- Small driving gear, used throughout a one-motor robot arm in many places where a shaft drives, or is driven by, a face gear.
- Sits on 2 mm steel shafts. One of them is the motor's own shaft, which can't be worked on.
- Meshes with face gears of module 0.5, 20° pressure angle. The shaft's axis lies 2.5 mm from their pitch plane.
- Measured from the face gear's axis, the pinion's inner end and the gear's outer tooth edge are at 11.9 and 14 mm (48 teeth), 6 and 8.7 (30), 4.1 and 5.8 (20), 3.6 and 4.85 (16).
- In one place it also drives a 20-tooth spur wheel at 7.5 mm centres.
- Worst torque 61 N mm, on a 30-tooth face gear whose teeth are 1.5 mm long.
- Greased, indoors. 18 needed a year.

The 7.5 mm centres with a 20-tooth wheel leave ten teeth, with a pitch radius of 2.5. One width should serve every place. The 30-tooth face gear asks for the most, 8.7 − 6 = 2.7 mm, so I make it 3.

The worst torque gives 61/2.5 = 24 N on a tooth. With 1.5 mm in mesh and a form factor of about 0.2, that is 24/(0.5 × 1.5 × 0.2) = 160 MPa. Acetal would fail, so it is free-cutting steel, turned from bar and hobbed on its bore.

The bore is 1.984 mm, a 5/64 inch size. On the arm's shafts it is pressed over a straight knurl. The motor's plain shaft carries far less torque, and there the 0.016 mm of interference does. A 0.3 mm chamfer at one end starts the press. Between bore and tooth root 0.88 mm of steel remains.

The part in CadQuery (millimetres):

```python
"""Pinion."""

from math import acos, cos, pi, radians, sin, tan
import cadquery as cq

M = 0.5
PRESSURE = 20
BORE = 1.984
FACE = 3
PINION = 10


def polar(r, angle):
    return r * cos(angle), r * sin(angle)


def involute(angle):
    return tan(angle) - angle


def half_tooth(teeth, r, m=M, backlash=0.0):
    """Half the angle of a tooth at radius r."""
    base = m * teeth / 2 * cos(radians(PRESSURE))
    return (pi / 2 - backlash / m) / teeth + involute(radians(PRESSURE)) - involute(acos(min(1, base / r)))


def spur_outline(teeth, m=M, backlash=0.06, above=1.0, below=1.25):
    """Involute teeth, above and below the pitch circle by so many modules."""
    r = m * teeth / 2
    tip, root = r + above * m, r - below * m
    start = r * cos(radians(PRESSURE))
    middle = 0.6 * start + 0.4 * tip

    def at(radius, k, side):
        return polar(radius, 2 * pi * k / teeth + side * half_tooth(teeth, radius, m, backlash))

    outline = cq.Workplane("XY").moveTo(*at(root, 0, -1))
    for k in range(teeth):
        if k > 0:
            outline = outline.lineTo(*at(root, k, -1))
        outline = (
            outline.lineTo(*at(start, k, -1))
            .threePointArc(at(middle, k, -1), at(tip, k, -1))
            .lineTo(*at(tip, k, 1))
            .threePointArc(at(middle, k, 1), at(start, k, 1))
            .lineTo(*at(root, k, 1))
        )
    return outline.close()


teeth = PINION
width = FACE
bore = BORE
size = 0.3  # lead-in of the bore

result = (
    spur_outline(teeth)
    .extrude(width)
    .faces(">Z")
    .workplane(origin=(0, 0, width))
    .cskHole(bore, bore + 2 * size, 90)
)
```
